- Along each flank of a small walking toy, one part turns a crank's motion into the swing of the front and rear legs.
- Datum: x outboard from the centre line, y aft from the crank axis, z from the floor; crank axis at z 20.5.
- Driver: an eccentric, 6.7 mm in diameter, x 5.25 to 6.45, 1.25 mm off the axis, up to 34 turns a second. It is lowered in from above. Outboard of it, from x 6.45 to 8.75, the crank's disc and ball socket sweep a radius of 3.7 mm about the axis.
- Driven: upright 2.2 mm pegs at x 7.3, y ±13.5, tips at z 18.25, bosses above z 20.2. They swing 15° each way on a 4.7 mm radius.
- It slides on a deck at z 14.5, between a wall at x 5.1 and pillars at x 9.85. Bosses near both ends rise to z 17.4. A bulkhead crosses the lane at y −17.4.
- Plain 1.0 mm gear pins end at x 5.1, at y −6.4, z 20.5 and y −3.74, z 15.3; they must not creep out.
- A pinched foot can put 50 N on a peg.
- 200,000 a year; the same part must fit both flanks.

The pegs are high and the deck is low, so the link is a shallow trough: its middle slides on the deck, and its ends rise to z 18.2 and clear the bosses by 0.8 mm. Both halves are alike, so turned round it fits the other flank.

Two horns stand either side of the eccentric, 6.9 mm apart, with a wider mouth that lets it drop in. They take only its fore-and-aft motion and let it rise and fall freely. The horns and the middle bar also cover the ends of the gear pins throughout the stroke.

Each peg moves on an arc, about 0.17 mm across the link, so the eyes are short slots 2.4 mm wide. At 4.4 mm the link is nearly as wide as the lane allows, which leaves about 0.75 mm beside each eye and 1.3 mm behind it. Whether that takes 50 N is to be tested.

It is die-cast in zinc alloy, and parts along its underside. Tumbling takes off the flash, and it slides on silicone grease, which the polycarbonate deck and pegs tolerate.

Acetal would slide well with less care, but the middle bar would be too weak. When a pinched rear foot pulls its peg aft, the front horn catches on the eccentric and the pull crosses the bar, 5.0 mm lower: 50 N × 5.0 mm on a section modulus of 2.0 mm³ is 125 MPa, about twice acetal's yield of 65 MPa. The bar can't be made thicker, as the crank's disc passes 0.3 mm above it. Zinc alloy yields above 200 MPa. Each link weighs about 2.0 g, 1.6 g more than in acetal, and at 34 turns a second its own mass loads the eccentric with only 0.11 N.

The part in CadQuery (millimetres):

```python
"""Side link, die-cast in zinc alloy for the sake of its middle bar. Slides fore and aft on the deck. The eccentric drops in between its horns, which also keep the gear pins in; its eyes swing the corner legs."""

import math
import cadquery as cq

DRAFT = 1.0  # degrees
SIDES = (1, -1)  # rear end, front end
HIP_Z = 20.5  # crank axis
CORNER_X, CORNER_Y = 12.0, 13.5  # upright axes of the front and rear legs
CAM_THROW = 1.25  # eccentric that drives the side link
TILLER = 4.7  # inboard lever of a corner leg
CORNER_SWING = math.degrees(math.asin(CAM_THROW / TILLER))  # 15 each way
PLAY = 0.2  # on the diameter of a moulded bearing
FINE_PLAY = 0.1  # spare height above and below the eccentric's path
END_PLAY = 0.15  # at each end
LEAD_IN, FUNNEL = 0.3, 0.5  # to each side, at the mouths of the eyes and of the horns
LINK_PEG = 2.2
WALL = 1.2
DECK_Z = (13.4, 14.5)
GEARBOX_X = 3.9
CRANK_X = GEARBOX_X + WALL + END_PLAY
CAM_R = 3.35
CAM_W = 1.2
LINK_W, LINK_Z, LINK_END = 4.4, (18.2, 19.9), CORNER_Y + 2.5  # its ends pass over the belly screws' bosses
LINK_UNDER = [(5.2, DECK_Z[1] + 0.1), (8.3, LINK_Z[0]), (LINK_END, LINK_Z[0])]  # rear halves: y, z
LINK_OVER = [(LINK_END, LINK_Z[1]), (7.3, LINK_Z[1]), (4.2, 16.5)]
HORN_T, HORN = 1.05, [(4.6, 15.2), (8.9, 19.5), (7.9, 21.4), (5.0, 23.2)]


def mirrored(half):
    """A closed outline from its left half."""
    return [*half, *((-x, y) for x, y in reversed(half) if x)]


def across(points, reach=50.0):
    """A profile drawn right through the bug."""
    return cq.Workplane("YZ").polyline(points).close().extrude(reach, both=True)


bottom, top, half = LINK_UNDER[0][1], HORN[-1][1], CAM_R + PLAY / 2
lowest, highest = HIP_Z - CAM_THROW - FINE_PLAY, HIP_Z + CAM_THROW + FINE_PLAY

plan = cq.Sketch().rect(LINK_W, 2 * LINK_END).vertices().fillet(1.2).reset()
bar = (
    cq.Workplane("XY", origin=(CRANK_X + LINK_W / 2, 0, bottom))
    .placeSketch(plan)
    .extrude(top - bottom, taper=DRAFT / 2)
    .intersect(across(mirrored([*LINK_UNDER, *LINK_OVER])))
)

horn_w = HORN_T + 0.1
horns = (
    cq.Workplane("XY", origin=(CRANK_X + horn_w / 2, 0, bottom))
    .rect(horn_w, 2 * LINK_END)
    .extrude(top - bottom, taper=DRAFT / 2)
    .intersect(across(mirrored(HORN)))
)

cam_slot = (
    cq.Workplane("YZ")
    .moveTo(half, lowest)
    .lineTo(half, highest)
    .lineTo(half + FUNNEL, top)
    .lineTo(-half - FUNNEL, top)
    .lineTo(-half, highest)
    .lineTo(-half, lowest)
    .threePointArc((0, lowest - half), (half, lowest))
    .close()
    .extrude(CRANK_X + CAM_W + END_PLAY)
)

link = bar.union(horns).cut(cam_slot)

shift = TILLER * (1 - math.cos(math.radians(CORNER_SWING)))  # of a peg, across the link
eyes = [(CORNER_X - TILLER + shift / 2, end * CORNER_Y) for end in SIDES]
for more, depth, taper in ((0, LINK_Z[1] - LINK_Z[0], 0), (2 * LEAD_IN, LEAD_IN, 45)):
    width = LINK_PEG + PLAY + more
    eye_cut = (
        cq.Workplane("XY", origin=(0, 0, LINK_Z[1]))
        .pushPoints(eyes)
        .slot2D(shift + PLAY + width, width)
        .extrude(-depth, taper=taper)
    )
    link = link.cut(eye_cut)

result = link
```
